- Seals the front door of an electronics cabinet on an outdoor robot against rain and dust.
- Everything is centred on the door, which is flat and measures 500 x 375 mm.
- Cabinet opening behind it: 448 x 323 mm, with 4 mm corner radii.
- Eight screws hold the door, at the corners and side middles of a 474 x 349 mm rectangle. Each pulls it onto a spacer, 7.1 mm in diameter, whose thread runs right through the cabinet front.
- The spacers fix the gap between door and cabinet front at 4 mm.
- The door comes off for service, and the seal should stay on the cabinet.
- 10 a year.

Between the opening's edge and the screw spacers lies a strip 9.4 mm wide. The seal goes there, inside the screws, so that water passing a screw hole into the gap is still outside it. It can't stop water that follows a screw's thread through the spacer into the cabinet. Rain in the gap also reaches that thread, between door and spacer, so sealing the screw heads wouldn't be enough. Each of the eight spacers therefore needs a watertight cap bonded over its end inside the cabinet, with room for the screw's tip.

It is a closed frame, 464 × 339 mm outside and 448 × 323 inside. That makes it 8 mm wide, flush with the opening and 1.4 mm clear of the spacers.

The material is soft closed-cell EPDM foam, which takes up no water and closes under light screws. It is cut 6 mm thick and squeezed to the 4 mm gap, a third of its height. The spacers stop the door there, so nobody can crush the foam by overtightening.

Laser cutting makes the frame in one piece, with no joints at the corners to leak. A self-adhesive face keeps it on the cabinet when the door comes off.

The part in build123d (millimetres):

```python
"""Door gasket; the door's centre is at x = 50, y = 1057.5, and the face at z = 6 sticks to the cabinet."""

from build123d import *

SIDES = (-1, 1)  # left, right
FOAM_T = 6


def corners(w, h, x=0, y=0):
    return [(x + i * w / 2, y + j * h / 2) for i in SIDES for j in SIDES]


GASKET_W = 8
CABINET_HALF = 300
CABINET_LOW = 870
CABINET_HIGH = 1245
CABINET_T = 2
DOOR_SEAM, DOOR_LAP = -200, 26
DOOR_W, DOOR_H = CABINET_HALF - DOOR_SEAM, CABINET_HIGH - CABINET_LOW
DOOR_Y, DOOR_Z = (CABINET_HALF + DOOR_SEAM) / 2, (CABINET_LOW + CABINET_HIGH) / 2


def outline(points, radius=0):
    area = sum(a[0] * b[1] - a[1] * b[0] for a, b in zip(points, [*points[1:], points[0]]))
    with BuildSketch() as sketch:
        Polygon(*(points if area > 0 else points[::-1]), align=None)
        if radius:
            fillet(sketch.vertices(), radius)
    return sketch.sketch


def panel(w, h, radius=0, x=0, y=0):
    a, b, c, d = corners(w, h, x, y)
    return outline([a, c, d, b], radius)


def pad(sketch, start, end, plane=Plane.XY, mode=Mode.ADD):
    extrude(plane.offset(start) * sketch, amount=end - start, dir=plane.z_dir, mode=mode)


def door_outline(inset=0):
    return panel(DOOR_W - 2 * inset, DOOR_H - 2 * inset, 2 * CABINET_T, DOOR_Y, DOOR_Z)


with BuildPart() as gasket:
    pad(door_outline(DOOR_LAP - GASKET_W), 0, FOAM_T)
    pad(door_outline(DOOR_LAP), 0, FOAM_T, mode=Mode.SUBTRACT)

result = gasket.part
```
